Two sloping legs join the lifting ring of an underwater crawler to its hinged foot. Datum: the hinge axis at the crawler's middle; x outward, z up, in mm.

- Foot: an upright plate of stainless steel 316, 8 mm thick and 50 mm wide. Its outer face is at x = 283 and its top edge at z = 22.
- Ring: stainless steel 316. Its side is at x = 7.5, 50 mm wide, from z = 285 upward. Its edges are rounded to 4 mm, which leaves 42 mm flat.
- Lift: 4,500 N at the ring, shared by both legs.
- The whole bail folds 50° forward and back. Foam blocks lie on both sides of the hinge, 47 mm from its axis, with tops at z = 6 and edges rounded to 8 mm.
- Seawater and deck handling.
- 24 legs a year.

A straight leg at 45° spans the distance from foot to ring. It carries 2,250 / sin 45° = 3,180 N, which is 8 MPa in a flat bar of 50 × 8 mm. Bending matters more. The inward pull of 2,250 N acts 22 mm above the hinge. If all of that moment, 49.5 N m, went into the leg, it would see 93 MPa on 533 mm³. 316 yields at about 205 MPa.

The width matches both neighbours, and the fold limits it. At 50° the rounded edge of a foam block lies 28.9 mm from the bail's middle plane. A half width of 25 mm clears it by 3.9 mm.

Both ends are sawn at 45°, so the lower one sits flat on the foot plate and the upper one flat on the ring. The ring's rounded edges leave a groove 4 mm wide at each side of the upper end, which the weld fills. The leg is 390 mm long outside and 374 mm inside. 316 bar welds to its neighbours and needs no paint.

CAD program (FreeCAD, mm):

```python
"""Bail leg. Flat bar along X, 45 degrees at both ends.

The origin is the middle of the lower end, at the brief's x = 277.3 and z = 22.
X runs up the leg to the ring, Y out of its outer face and Z across its width.
"""

import math
import FreeCAD as App
import Part
from FreeCAD import Vector

BAIL_W = 50
BAIL_T = 8
BAIL_X = 283
BAIL_SLOPE = 45
RING_T = 15
BAIL_RUN = BAIL_X - RING_T / 2 - BAIL_T / 2 / math.sin(math.radians(BAIL_SLOPE))
BAIL_LEG_L = BAIL_RUN / math.cos(math.radians(BAIL_SLOPE))

profile = Part.makePolygon([
    Vector(BAIL_T / 2, -BAIL_T / 2, -BAIL_W / 2),
    Vector(BAIL_LEG_L - BAIL_T / 2, -BAIL_T / 2, -BAIL_W / 2),
    Vector(BAIL_LEG_L + BAIL_T / 2, BAIL_T / 2, -BAIL_W / 2),
    Vector(-BAIL_T / 2, BAIL_T / 2, -BAIL_W / 2),
    Vector(BAIL_T / 2, -BAIL_T / 2, -BAIL_W / 2),
])
part = Part.Face(profile).extrude(Vector(0, 0, BAIL_W))

result = part
Part.show(result)
```
